A toy drone's front camera tilts by hand from level to straight down. This piece is the rear half of its pod and carries the pivots. 200,000 a year are needed.

Datum: the middle of the tilt axis; x across, y along the view, z toward the ground when level.

- Front half: meets this piece at y 5, outline 24 × 13 mm with 2 mm corners. It has bosses for 1.4 mm screws at x ±8.4, z 3.5, ending at y −1.
- Camera module: 8 × 8 mm, rear face at y 3.5; it needs backing.
- Flex cable: leaves at the rear; its end is 12.5 mm wide and must pass through.
- Cheeks: inner faces 25 mm apart, with 3.65 mm bearings reaching past x ±14.4. Rubber rings of 3.5 mm bore and 0.8 mm cord sit between pod and cheek.
- Stop for the 90° position: a fixed wall about 6.35 mm from the axis.
- Nose floor: 15.3 mm from the axis.
- Finger push: 10 N.

Axles moulded in one with the cup save two pins and keep the pivots in line. ABS suits the thin cup, with 1 mm walls. The mould opens along the view, so its parting line steps to the middle of each axle. The cup's side widens by 0.08 mm from axle to rim, which would catch the front steel that reaches down to the axle. So a strip there leans the other way, from x ±11.9 at the axle's middle to ±11.85 at the rim; that leaves 0.87 mm of wall and a step of 0.15 mm at the seam. The strip widens from 3.7 mm at the axle to 4.6 mm at the rim, so that the two steels close on a slope of 5° and don't rub. The rubber ring is still squeezed by 0.18 mm there, as it is behind the axle.

The axles are 3.5 mm across, to fit the rings, and end at x ±14.4 with a chamfer. With 5 N on each, 1.4 mm from the pod's side, the stress is 7 / 4.2 = 1.7 MPa.

The cup tapers to the rear, and its farthest corner sweeps about 11.3 mm, clear of the nose floor. Its side, 6.3 mm from the axis, meets the stop wall at 90°.

Two posts reach to y 3.4, 0.1 mm behind the module, so it can't be pushed back. The rear slot is 13 × 1.2 mm, which passes the cable's wide end. The screw heads sink into two wells from behind. A plain round post about each well would stand 0.09 mm off the side wall and up to 0.33 mm off the cup's corner, nearly 6 mm deep: a blade of mould steel too thin to last. So that gap is filled from the post's end at y −1 to the cup's floor, and post and corner are one. The filling stops at z 1.5, where the gap is over 1 mm wide. The corner is up to 2.3 mm thick and may sink slightly.

The part in build123d (millimetres):

```python
"""Camera housing."""

import math
from functools import cache
from build123d import *

WALL, DRAFT, PIN_DRAFT = 1.0, 1.0, 0.6
SCREW_HOLE = 1.6
WELL_D = 3.0
POST_D = 4.8
AXLE_END = 14.4
RING_BORE = 3.5
POD_SEAM = 5
POD_BACK = [(POD_SEAM, 24, 13, 2), (-7, 23.6, 12.6, 2), (-9.2, 20.4, 12.2, 2), (-10.6, 17.6, 8, 1.6)]
POD_SCREW, POD_SCREW_Y = (8.4, 3.5), -2
AXLE_STRIP = [(0, 11.9, 3.7), (POD_SEAM, 11.85, 4.6)]  # y, x and width of the side's strip between axle and rim
FLEX_SLOT = (13, 1.2)
FLEX_Z = 1
CAMERA_Y = (3.5, 7.5)
ADD = Mode.ADD
CUT = Mode.SUBTRACT
ON_BASE = (Align.CENTER, Align.CENTER, Align.MIN)
ALONG_Y = Plane((0, 0, 0), x_dir=(-1, 0, 0), z_dir=(0, 1, 0))


def tan(degrees):
    return math.tan(math.radians(degrees))


def pair(x, y):
    return [(x, y), (-x, y)]


def oblong(x0, x1, y0, y1, r=0):
    return [(x0, y0, r), (x1, y0, r), (x1, y1, r), (x0, y1, r)]


def centred(x, y, length, width, r=0):
    return oblong(x - length / 2, x + length / 2, y - width / 2, y + width / 2, r)


def outline(corners, z=0, inset=0, plane=Plane.XY):
    """A sketch through corners (x, y, radius) at height z, drawn in by inset."""
    points = [Vector(x, y, z) for x, y, *_ in corners]
    way = math.copysign(1, sum(a.cross(b).Z for a, b in zip(points, points[1:] + points[:1])))
    bends = []
    for k, here in enumerate(points):
        a, b = (here - points[k - 1]).normalized(), (points[(k + 1) % len(points)] - here).normalized()
        turn, r = math.atan2(a.cross(b).Z, a.dot(b)), sum(corners[k][2:])
        here += Vector(-a.Y - b.Y, a.X + b.X) * (way * inset / (1 + a.dot(b)))
        r = r and max(r - inset * way * math.copysign(1, turn), 0.15)
        reach = r * math.tan(abs(turn) / 2)
        bends.append((here - a * reach, here + (b - a).normalized() * (r / math.cos(turn / 2) - r), here + b * reach) if r else (here,))
    edges = []
    for bend, following in zip(bends, bends[1:] + bends[:1]):
        edges += [Edge.make_three_point_arc(*bend)] if len(bend) == 3 else []
        edges.append(Edge.make_line(bend[-1], following[0]))
    return Face(Wire(edges)).moved(plane.location)


def stack(corners, levels, inset=0, mode=ADD, plane=Plane.XY):
    """One outline lofted through levels (z, inset)."""
    loft([outline(corners, z, inset + more, plane) for z, more in levels], ruled=True, mode=mode)


def pad(corners, z0, z1, inset=0, draft=DRAFT, mode=ADD, plane=Plane.XY):
    """An outline at z0, raised or sunk to z1 with draft."""
    if draft:
        stack(corners, [(z0, 0), (z1, abs(z1 - z0) * tan(draft))], inset, mode, plane)
    else:
        extrude(outline(corners, z0, inset, plane), z1 - z0, dir=plane.z_dir, mode=mode)


def posts(spots, d, root, end, draft=PIN_DRAFT, mode=ADD, plane=Plane.XY):
    """Round bosses or cored holes: d at their end, wider by the draft toward their root."""
    radii = (d / 2 + abs(end - root) * tan(draft), d / 2)[::1 if end > root else -1]
    with Locations(*(plane.location * Pos(x, y, min(root, end)) for x, y in spots)):
        if draft:
            Cone(*radii, abs(end - root), align=ON_BASE, mode=mode)
        else:
            Cylinder(d / 2, abs(end - root), align=ON_BASE, mode=mode)


def holes(spots, d, z0, z1, plane=Plane.XY):
    posts(spots, d, z0, z1, 0, CUT, plane)


POD_SCREWS = pair(*POD_SCREW)


def pod_half(sections, inset=0, mode=ADD):
    """One half of the pod from the seam to its end wall, or the room inside it."""
    way = math.copysign(inset, sections[-1][0])
    shifts = [1, *[0.4] * (len(sections) - 2), 1]
    loft([outline(centred(0, 0, w, h, r), y - way * shift, inset * (0.5 if y == sections[-1][0] else 1), ALONG_Y) for (y, w, h, r), shift in zip(sections, shifts)], ruled=True, mode=mode)


@cache
def make_camera_housing():
    """The pod's rear cup with its stub axles, two screw wells and the slot of the flex cable."""
    with BuildPart() as room:
        pod_half(POD_BACK, WALL)
        posts(POD_SCREWS, POST_D, -12, POD_SCREW_Y + WALL, mode=CUT, plane=ALONG_Y)
        for x, z in POD_SCREWS:
            pad(centred(x + math.copysign(2, x), z + 1, 4, 6), POD_SCREW_Y + WALL, -12, draft=-PIN_DRAFT, mode=CUT, plane=ALONG_Y)  # fills the gap between post and corner
        posts([(-2.6, -2.2), (2.6, -2.2)], 1.6, -12, CAMERA_Y[0] - 0.1, mode=CUT, plane=ALONG_Y)  # back the camera module
    with BuildPart() as housing:
        pod_half(POD_BACK)
        for way in (1, -1):  # cut before the axles are added: the front steel draws out over these strips
            loft([outline(centred(way * (x + 1), 0, 2, width), y, plane=ALONG_Y) for y, x, width in AXLE_STRIP], ruled=True, mode=CUT)
        for way in (1, -1):
            posts([(0, 0)], RING_BORE, way * 11.3, way * (AXLE_END - 0.3), 0, plane=Plane.YZ)
            posts([(0, 0)], RING_BORE - 0.6, way * (AXLE_END - 0.3), way * AXLE_END, 45, plane=Plane.YZ)
        add(room.part, mode=CUT)
        posts(POD_SCREWS, WELL_D - 0.1, -12, POD_SCREW_Y, mode=CUT, plane=ALONG_Y)
        holes(POD_SCREWS, SCREW_HOLE, POD_SCREW_Y - 1, POD_SCREW_Y + 2, ALONG_Y)
        pad(centred(0, FLEX_Z, *FLEX_SLOT, 0.4), -12, -9, draft=0, mode=CUT, plane=ALONG_Y)
    return housing.part


result = make_camera_housing()
```
